Between two chambers of an air-driven soft finger, two walls face each other. When the air comes on they must swell, meet and push the chambers apart. Design both walls of one gap.

x = 0 is the middle of the gap, z = 0 the seam with the base. The chambers' middles are at x = ±3.25, and a stiffer silicone rim stands round each. Seen from its own middle, a rim's opening is an arch centred at z = 4.75, 7.8 mm in radius, that slopes in to 5.2 mm at the rim's edges. A round crease in the rim's middle, 0.8 mm wide, runs 0.6 mm deeper and must stay open to the chamber's air. The air groove in the base's top is 3 mm wide and open upward, so you must close it between the chambers. Two pegs on the base, 1.6 mm across and 1 mm high, stand at y = ±3.8.

Working pressure is 60 kPa, and a relief valve opens at 72. The gap opens by 11° in normal use and 20° at most. We need 40 a year.

To bulge at 60 kPa the walls must be very soft, so I take silicone of 10 Shore A. It is poured between two finished rims in the mould and cures onto them, which leaves no glue line between wall and rim.

Each wall is 2.4 mm thick. I expect it to balloon near 80 kPa, so a thinner wall would use up the small margin over the relief valve. The walls stand 0.3 mm apart, so they touch and push almost at once. They are flat in the middle and slope in toward the edges to sit in the rims. A soft lining continues under each rim as far as the crease in its middle.

A floor 2.5 mm thick and 10.4 mm wide links the two walls and roofs the groove in the base. The gap ends on it in a round root, so that no sharp notch can start a tear. Two sockets, with 0.1 mm of room for glue, fit over the pegs.

CAD program (OpenSCAD, mm):

```openscad
// Soft wall pair.

$fn = 96;
eps = 0.01;

PITCH = 6.5;
FINGER_W = 18;
FINGER_H = 18.75;
BASE_T = 5;
ARCH_R = FINGER_W / 2;
ARCH_Z = FINGER_H - BASE_T - ARCH_R;
RIM_T = 1.2;  // beside its crease and at the edges of its feet
RIM_DEPTH = 3.8;
CREASE_W = 0.8;  // a round groove inside a rim: the rim's halves spread there, and press on their neighbours too
CREASE_T = 0.6;  // what the crease leaves
OPENING_R = ARCH_R - RIM_T;
GAP = 0.3;  // between two soft walls at rest
CHAMBER_L = PITCH - GAP;
WALL_T = 2.4;  // balloons at about 80 kPa
WALL_FLAT_R = 4.7;  // a wall is flat to that radius, and then slopes in under its rim
WALL_BLEND = 2;
RIDGE_W = 1.6;  // where the two slopes meet under the rim
RIDGE_R = 1;
LINING_T = 0.5;  // soft skin under the rims beside their crease
TROUGH_H = 2.5;  // soft floor of a gap, which links its two walls and roofs the channel
PEG_D = 1.6;  // locate each pair of walls on the base
PEG_H = 1;
PEG_Y = 3.8;
GLUE_PLAY = 0.1;
PEGS = [for (j = [-1, 1]) [0, j * PEG_Y, 0]];
BESIDE_GAP = [for (i = [-1, 1]) [i * PITCH / 2, 0, 0]];  // the middles of a gap's two chambers

// Cuts a part to length along x.
module keep_between(start, end) {
    intersection() {
        children();
        translate([start, -ARCH_R, -eps])
            cube([end - start, 2 * ARCH_R, ARCH_Z + ARCH_R + eps]);
    }
}

// A convex section that is symmetric in plan, run round the arch and down to the seam.
module arched(below = 0) {
    hull() {
        translate([0, 0, -below])
            linear_extrude(ARCH_Z + below)
                children();
        translate([0, 0, ARCH_Z])
            rotate([90, 0, 90])
                rotate_extrude(angle = 180)
                    intersection() {
                        rotate(-90) children();
                        translate([0, -PITCH]) square([FINGER_W, 2 * PITCH]);
                    }
    }
}

// A slot along y, with round ends.
module slot(length, width) {
    hull()
        for (j = [-1, 1])
            translate([0, j * (length - width) / 2])
                circle(d = width);
}

// The outside of a chamber's two soft walls.
module pillow() {
    slope = atan2((CHAMBER_L - RIDGE_W) / 2, OPENING_R - WALL_FLAT_R);
    ridge = [RIDGE_W / 2 - RIDGE_R * tan((90 - slope) / 2), OPENING_R - RIDGE_R];
    blend = [CHAMBER_L / 2 - WALL_BLEND, WALL_FLAT_R - WALL_BLEND * tan(slope / 2)];
    arched()
        hull()
            for (i = [-1, 1], j = [-1, 1]) {
                translate([i * ridge[0], j * ridge[1]]) circle(RIDGE_R);
                translate([i * blend[0], j * blend[1]]) circle(WALL_BLEND);
            }
}

// The room between a chamber's walls; it runs out into the rim's crease.
module chamber_air() {
    arched(below = eps) slot(2 * (OPENING_R - LINING_T), CHAMBER_L - 2 * WALL_T);
    arched(below = eps) slot(2 * (ARCH_R - CREASE_T), CREASE_W);
}

module trough() {
    width = 2 * (ARCH_R - RIM_DEPTH);
    difference() {
        translate([-PITCH / 2, -width / 2, 0])
            cube([PITCH, width, TROUGH_H]);
        translate([0, 0, TROUGH_H])
            rotate([90, 0, 0])
                cylinder(r = GAP / 2, h = FINGER_W, center = true);
    }
}

module peg_sockets() {
    for (p = PEGS)
        translate(p - [0, 0, eps])
            cylinder(r = PEG_D / 2 + GLUE_PLAY, h = PEG_H + GLUE_PLAY + eps);
}

module walls() {
    keep_between(-PITCH / 2, PITCH / 2)
        difference() {
            union() {
                for (p = BESIDE_GAP) translate(p) pillow();
                trough();
            }
            for (p = BESIDE_GAP) translate(p) chamber_air();
            peg_sockets();
        }
}

walls();
```
